At the end of each opening stroke, a 40 mm air piston needs a soft stop between itself and the aluminium roof of its cylinder. The stop rides in a ring-shaped recess in the piston: measured from the recess floor, the outer wall leans inward by 20°, from 28.78 mm across at the floor to 28.0 at 1.07 high, the inside is open to a 21 mm hollow in which a fixed 20 mm hub moves, and the roof should be met at a height of 2.0. It takes up to 880 N, 60 times a minute, in greasy air at -10 to 60 °C, and must not work loose; 3,000 a year.

Repeated blows in grease call for a tough elastomer, and a ring this small is cheapest moulded. I choose TPU, injection moulded, parted and gated at the wide face so that the sloping edge stays clean.

The ring is 2 mm thick, which puts its face where the roof should be met. Its outer edge slopes by the recess's own 20° and is 0.2 mm larger in diameter, so it sits under light squeeze. The foot is 28.98 mm across and must shrink by about 1 mm to pass the mouth. It then stays in without glue or screws.

The bore is 21.5 mm, set back from the hollow's edge and 0.75 mm clear of the hub. The face that meets the roof has about 230 mm², so 880 N gives 3.8 MPa.

The part in CadQuery (millimetres):

```python
"""Bumper."""

import math
import cadquery as cq

CLOSED_R, OPEN_R = 10, 14  # their difference and the ramp set the piston's stroke, 4.77
TRAVEL = OPEN_R - CLOSED_R
RAMP = 40  # degrees from the piston's axis
SLOPE = math.tan(math.radians(RAMP))
STROKE = TRAVEL / SLOPE
EDGE = 0.3  # broken edges
RING_Z = 2.5
RING_T = 1.75
ROOF_Z = 26.5
CAP_H = 4.4
CAP_Z = RING_Z + RING_T
DISH_DEPTH = 1.15
PISTON_Z = CAP_Z + CAP_H - DISH_DEPTH
PISTON_H = 13.6
BUMPER_D, BUMPER_BORE, BUMPER_T = 28, 21.5, 2
BUMPER_GRIP, DOVETAIL = 0.2, 20  # it snaps under the sloping wall of its recess
BUMPER_Z = ROOF_Z - STROKE - BUMPER_T - PISTON_Z  # the recess's floor, from the piston's lower end: the ring meets the roof at the end of the opening stroke
DOVETAIL_SLOPE = math.tan(math.radians(DOVETAIL))
DOVETAIL_D = BUMPER_D + 2 * (PISTON_H - EDGE - BUMPER_Z) * DOVETAIL_SLOPE  # at the recess's floor

foot = (DOVETAIL_D + BUMPER_GRIP) / 2
bumper = (
    cq.Workplane("XZ")
    .polyline([
        (BUMPER_BORE / 2, 0),
        (foot, 0),
        (foot - BUMPER_T * DOVETAIL_SLOPE, BUMPER_T),
        (BUMPER_BORE / 2, BUMPER_T),
    ])
    .close()
    .revolve(360, (0, 0, 0), (0, 1, 0))
)

result = bumper
```
